This piece hangs a gearmotor with its wheel under the 3 mm deck of a small robot car. Take the middle of its face against the deck as datum, with x along the car and depth downward.

The deck has two 3.1 mm holes at x ±4, for M3 × 8 screws put in from above. The gearbox lies flat against one side of the piece. Its two M3 cross screws pass at x 0, at depths of 3.5 and 21 mm, and take lock nuts 5.5 mm across flats on the far side. On the gearbox face a strap ends at x −7.7 and a stud begins at x +8.5; stay between them.

The wheel pushes up with 20 N, 39.9 mm to the side of the piece's middle and 21.5 mm ahead of it. The gearbox screws are 30 mm long and must pass 18.8 mm of gearbox, this piece and a 4 mm nut. Indoor use. Make 40,000 a year.

A plain block does this, so I saw it from 6061-T6 flat bar, face and tap the top, and drill the cross holes. It needs no bend and no mould.

The block is 14 mm long, inside the 16.2 mm between strap and stud, and 23.5 mm high, which carries it past the lower screw. At 5 mm thick it leaves 1 mm beside each M3 thread, and the gearbox screws still pass their nuts by 30 − 18.8 − 5 − 4 = 2.2 mm.

The wheel's moment is 20 × 39.9 = 798 N mm. Across the 3.2 mm cross hole the section is (14 − 3.2) × 5² / 6 = 45 mm³, so the stress is 18 MPa. The threads beside the upper hole and the forward lever add about 4, and the sum is still low for this alloy.

The deck screws reach 5 mm into threads 6.5 mm deep, with a pilot to 8.5. These stand to either side of the upper cross hole and miss it.

The model, in CadQuery:

```python
"""Bracket. Origin in the middle of the face that bears on the deck."""

import cadquery as cq

M3 = 3
M3_PITCH = 0.5
CASE_H = 22.5
MOUNT_PITCH = 17.5
MOUNT_CLEAR_D = 3.2
BRACKET_PITCH = 8
BRACKET_L, BRACKET_T = 14, 5
BRACKET_TOP = 12.25  # above the axle, so that the upper nut's corners clear the deck
BRACKET_H = BRACKET_TOP + CASE_H / 2
TAP_DEPTH, PILOT_DEPTH, MOUTH = 6.5, 8.5, 0.2

bracket = (
    cq.Workplane("XY", origin=(0, 0, -BRACKET_H))
    .box(BRACKET_L, BRACKET_T, BRACKET_H, centered=(True, True, False))
    .faces(">Z")
    .workplane(origin=(0, 0, 0))
    .rarray(BRACKET_PITCH, 1, 2, 1)
    .cskHole(M3, M3 + 2 * MOUTH, 90, depth=TAP_DEPTH)
    .faces(">Z")
    .workplane(origin=(0, 0, 0))
    .rarray(BRACKET_PITCH, 1, 2, 1)
    .hole(M3 - M3_PITCH, PILOT_DEPTH)
    .faces("<Y")
    .workplane(origin=(0, 0, -BRACKET_TOP))
    .rarray(1, MOUNT_PITCH, 1, 2)
    .hole(MOUNT_CLEAR_D)
)

result = bracket
```
